- A 50 mm pivot pin sits in a cast boss. This part closes the boss's rear end, so that one M16 screw can draw the pin's shoulder, with two bearing rings before it, tight against the front.
- Datum: the machined seat on the rear of the boss, a flat 60 mm across in a shallow spot face.
- The hole in the middle of that seat is 42 mm across.
- The pin's end, with its M16 thread, lies 27 mm inside the seat.
- The screw is an M16 cap screw with a 24 mm head, tightened to 150 N m.
- The joint stands still; the load is the screw's pull.
- Indoor hall, with some oil mist.
- Needed: 60 a year.

At 150 N m an M16 screw pulls with about 150 / (0.2 × 0.016) = 47 kN. The part has to carry that from a 24 mm head out to a seat that begins at 42 mm.

A plain disc does it. At 58 mm outside it drops into the 60 mm spot face with 1 mm to spare all round. It bears on a ring from 42 to 57 mm, 1,166 mm², at 40 MPa, which cast iron takes easily.

Thickness is set by bending across the hole. At 12 mm, less the 17.5 mm screw hole, a section through the middle has a modulus of (58 − 17.5) × 12² / 6 = 972 mm³. It carries about 216 N m, so some 220 MPa. C45 takes that without hardening.

The disc is turned and bored from bar, with 0.5 mm chamfers, and blackened against rust.

The model, in build123d:

```python
"""Pin keeper."""

from build123d import *

def sleeve(outer, bore, start, end, edge=0.0):
    """Half section of a ring or a rod: (diameter, z, chamfer) for each corner."""
    inner = edge if bore else 0
    return [(bore, start, inner), (outer, start, edge), (outer, end, edge), (bore, end, inner)]


HERE = Location()
CLEARANCE = {3: 3.4, 4: 4.5, 5: 5.5, 6: 6.6, 8: 9, 10: 11, 12: 13.5, 16: 17.5, 20: 22, 24: 26}  # ISO 273
KEEPER_D = 58
KEEPER_T = 12
PIN_KEEPER = sleeve(KEEPER_D, CLEARANCE[16], 0, KEEPER_T, 0.5)


def outline(section):
    """A half section as (radius, z) corners, with its chamfers drawn out."""
    points = [Vector(corner[0] / 2, corner[1]) for corner in section]
    out = []
    for k, (corner, here) in enumerate(zip(section, points)):
        if len(corner) > 2 and corner[2]:
            out += [here + (other - here).normalized() * corner[2] for other in (points[k - 1], points[(k + 1) % len(points)])]
        else:
            out.append(here)
    return [(p.X, p.Y) for p in out]


def turn(section, at=HERE, mode=Mode.ADD):
    """Revolves a half section about the z of `at`."""
    face = Face(Wire.make_polygon([(r, 0, z) for r, z in outline(section)]))
    revolve(face.moved(at), Axis.Z.located(at), mode=mode)


def groove(root, start, end):
    turn(sleeve(root + 40, root, start, end), mode=Mode.SUBTRACT)


def hole_section(hole):
    """A drilled hole ends in the drill's point; under a thread or a reamed length the core hole runs on."""
    if hole.kind == "counterbore":
        return sleeve(hole.d, 0, -hole.depth, 0)
    d, depth = core_hole(hole)
    step = [(d, -hole.depth), (hole.d, -hole.depth)] if d != hole.d else []
    mouth = [(hole.d, (hole.d - hole.sink) / 2), (hole.sink, 0)] if hole.sink else [(hole.d, 0)]
    return [(0, -depth - 0.3 * d), (d, -depth), *step, *mouth, (0, 0)]


def core_hole(hole):
    """Diameter and depth of what is drilled first."""
    if hole.kind == "tap":
        return hole.d - hole.pitch, hole.depth + 3 * hole.pitch
    if hole.kind == "ream":
        return round(hole.d) - 0.25, hole.depth + 0.5
    return hole.d, hole.depth


def cut_all(sections):
    tools = [Solid.revolve(Face(Wire.make_polygon([(r, 0, z) for r, z in outline(section)])), 360, Axis.Z).moved(at) for section, at in sections]
    add(tools, mode=Mode.SUBTRACT)


def drill(holes):
    cut_all((hole_section(hole), hole.at) for hole in holes)


section = PIN_KEEPER
holes = ()
grooves = ()

with BuildPart() as piece:
    turn(section)
    for size in grooves:
        groove(*size)
    if holes:
        drill(holes)

result = piece.part
```
